- Bottom shell of a 9.2 kg bench instrument: carries it, closes off the mains parts and lets cooling air in from below.
- Datum: x from centre, y forward from the rear, z up from the bench.
- Chassis: M4 threads facing down at x ±80; y 45 and 195 (underside z 19.8), y 360 (z 21). Its 24 air slots, 80 x 4.5 mm, lie at x ±45, y 245 to 344, pitch 9.
- Housing: lower edge z 71.5, 250 mm wide, y 1.5 to 412, with an inside rebate 1.5 wide and 3 high; at the rear a frame 205.4 mm wide stands out to y 0 round a 200 mm opening, and the rebate stops at it; two screw bosses end at x ±70, y 385, z 120.
- Rear panel: 196 mm wide at y 7; foot at z 17, M3 threads at x ±68.5, y 20.
- Drain hose, 9 mm outside: x 86, y 181.
- Rubber feet, 12 mm across, 3 high: x ±106, y 17 and 385.
- Wiped with 70% ethanol; 1,500 a year.

The base carries 9.2 x 9.81 = 90 N, admits air from below and screws to chassis, housing and rear panel. I mould it in flame-rated PC-ABS, so bosses, slots and seam come in one piece. Walls are 3 mm, with draft.

Two hollow runners stand on the feet and hold the floor 14 mm above the bench, so air reaches the slots from the front. The 24 slots sit straight below the chassis's own. A rib hangs 7 mm below the floor at the rear.

The chassis bosses are 15.5 mm across with a 9.5 mm recess from below, which takes all but 0.3 mm of the screw heads and keeps the boss wall at 3 mm. The two front towers rise 106 mm to the housing's bosses. They are hollow, so a short screw reaches the top and no thick plastic sinks.

A 1.3 mm tongue stands up to z 74 inside the housing's rebate, 0.2 mm clear, so a splash meets a step. The hose hole is 8.6 mm and grips the 9 mm hose.

CAD program (CadQuery, mm):

```python
"""Base."""

import cadquery as cq

HALF = 125
DEPTH = 412
WALL, DRAFT, CORNER, EDGE = 3, 1, 22, 5
FOOT = 3
BELLY = 14
BASE_TOP = 70.5
SEAM = 71.5
FLOOR = BELLY + WALL
BASE_ROWS = [(FOOT, 5.5, 3), (35, 1.8, 1.5), (BASE_TOP, 0, 0)]  # height, and how far sides and ends draw in
LIP = 3  # tongue at the seam
PROUD, FRAME_HALF, MOUTH_HALF, RECESS = 1.5, 102.7, 100, 11
INTAKE, INTAKES = (80, 4.5), [(x, 245 + 9 * k) for x in (-45, 45) for k in range(12)]  # floor slots
BAFFLE_Y, BAFFLE_Z = 10, 7
TOWERS, TOWER_TOP = [(x, 385) for x in (-70, 70)], 120  # screw the base to the housing's front
PANEL_SCREW_X = 68.5
PANEL_FOOT_Y = 20
CHASSIS_Z = 21
CHASSIS_T = 1.2
SIDE_Z = CHASSIS_Z - CHASSIS_T
SIDE_SCREWS, NOSE_SCREWS = ([(x, y) for x in (-80, 80) for y in rows] for rows in ((45, 195), (360,)))
CHASSIS_SCREWS = SIDE_SCREWS + NOSE_SCREWS
BLOCK_Y = 135
DRAIN_AT = (86, BLOCK_Y + 46)
HOSE = (6, 9)


def span(size, middle=0):
    return middle - size / 2, middle + size / 2


def box(x, y, z, r=0, draft=0):
    """A block over the spans x and y, from z[0] to z[1]; it narrows that way by its draft."""
    plan = cq.Sketch().rect(x[1] - x[0], y[1] - y[0])
    if r:
        plan = plan.vertices().fillet(r)
    return (
        cq.Workplane("XY", origin=(sum(x) / 2, sum(y) / 2, z[0]))
        .placeSketch(plan)
        .extrude(z[1] - z[0], taper=draft)
    )


def pins(places, z, d, draft=0):
    """Round bosses or holes from z[0] to z[1]; they narrow that way by their draft."""
    return (
        cq.Workplane("XY", origin=(0, 0, z[0]))
        .pushPoints(places)
        .circle(d / 2)
        .extrude(z[1] - z[0], taper=draft)
    )


def pillars(part, places, low, top):
    """Hollow pillars, each with the seat of a screw under its top."""
    return (
        part.union(pins(places, (low, top), 16.5, DRAFT))
        .cut(pins(places, (low, top - WALL), 11.5, DRAFT))
        .cut(pins(places, (top, top - WALL), 4.2))
    )


def base_form(inset):
    rows = []
    for z, sides, ends in BASE_ROWS:
        row = (
            cq.Workplane("XY", origin=(0, (DEPTH + PROUD) / 2, z + inset * (z == FOOT)))
            .rect(2 * (HALF - sides - inset), DEPTH - PROUD - 2 * (ends + inset))
            .val()
        )
        rows.append(row.fillet2D(CORNER - sides - inset, row.Vertices()))
    form = cq.Workplane(obj=cq.Solid.makeLoft(rows)).faces("<Z").edges().fillet(EDGE - inset)
    if not inset:
        section = (
            cq.Workplane("YZ")
            .polyline([(0, BASE_TOP), (DEPTH, BASE_TOP), (DEPTH, FOOT), (BASE_ROWS[0][2], FOOT)])
            .close()
            .extrude(HALF, both=True)
        )
        frame = box(span(2 * FRAME_HALF), (0, CORNER + EDGE), (BASE_TOP, FOOT), 0, DRAFT / 2)
        form = form.union(frame.intersect(section))
    return form.cut(box(span(2 * (MOUTH_HALF - 0.5 + inset)), (-10, DEPTH + 10), (0, BELLY + inset), 0, DRAFT))


def base_room():
    return (
        base_form(WALL)
        .union(box(span(2 * (HALF - WALL)), (PROUD + WALL, DEPTH - WALL), (BASE_TOP, SEAM + LIP), CORNER - WALL))
        .cut(box(span(2 * (FRAME_HALF + 0.2)), (-10, RECESS + WALL), (FOOT, SEAM + LIP), 0, DRAFT / 2))
        .union(box(span(2 * MOUTH_HALF), (-10, RECESS + 2 * WALL), (SEAM + LIP, FLOOR), 0, DRAFT / 2))
        .cut(pins(SIDE_SCREWS, (BELLY, SIDE_Z), 15.5, DRAFT))
        .cut(pins(NOSE_SCREWS, (BELLY, CHASSIS_Z), 15.5, DRAFT))
    )


def make_base():
    tongue = box(
        span(2 * HALF - WALL - 0.4),
        (PROUD + WALL / 2 + 0.2, DEPTH - WALL / 2 - 0.2),
        (BASE_TOP, SEAM + LIP - 0.5),
        CORNER - WALL / 2,
        DRAFT,
    ).cut(box(span(2 * (FRAME_HALF + 1)), (-10, RECESS + WALL), (BASE_TOP, SEAM + LIP)))
    base = (
        base_form(0)
        .union(tongue)
        .cut(base_room())
        .union(box(span(2 * FRAME_HALF - 2), span(2.2, BAFFLE_Y + 1), (BELLY, BAFFLE_Z), 0, DRAFT))
        .cut(pins(CHASSIS_SCREWS, (BELLY, SIDE_Z - WALL), 9.5, DRAFT))
        .cut(pins(CHASSIS_SCREWS, (SIDE_Z - WALL, CHASSIS_Z), 4.8))
    )
    base = pillars(base, TOWERS, BELLY, TOWER_TOP)
    slots = (
        cq.Workplane("XY", origin=(0, 0, BELLY))
        .pushPoints(INTAKES)
        .slot2D(*INTAKE)
        .extrude(WALL, taper=4)
    )
    return (
        base.cut(pins([DRAIN_AT], (BELLY, FLOOR), HOSE[1] - 0.4))
        .cut(pins([(x, PANEL_FOOT_Y) for x in span(2 * PANEL_SCREW_X)], (BELLY, FLOOR), 4))
        .cut(slots)
    )


result = make_base()
```
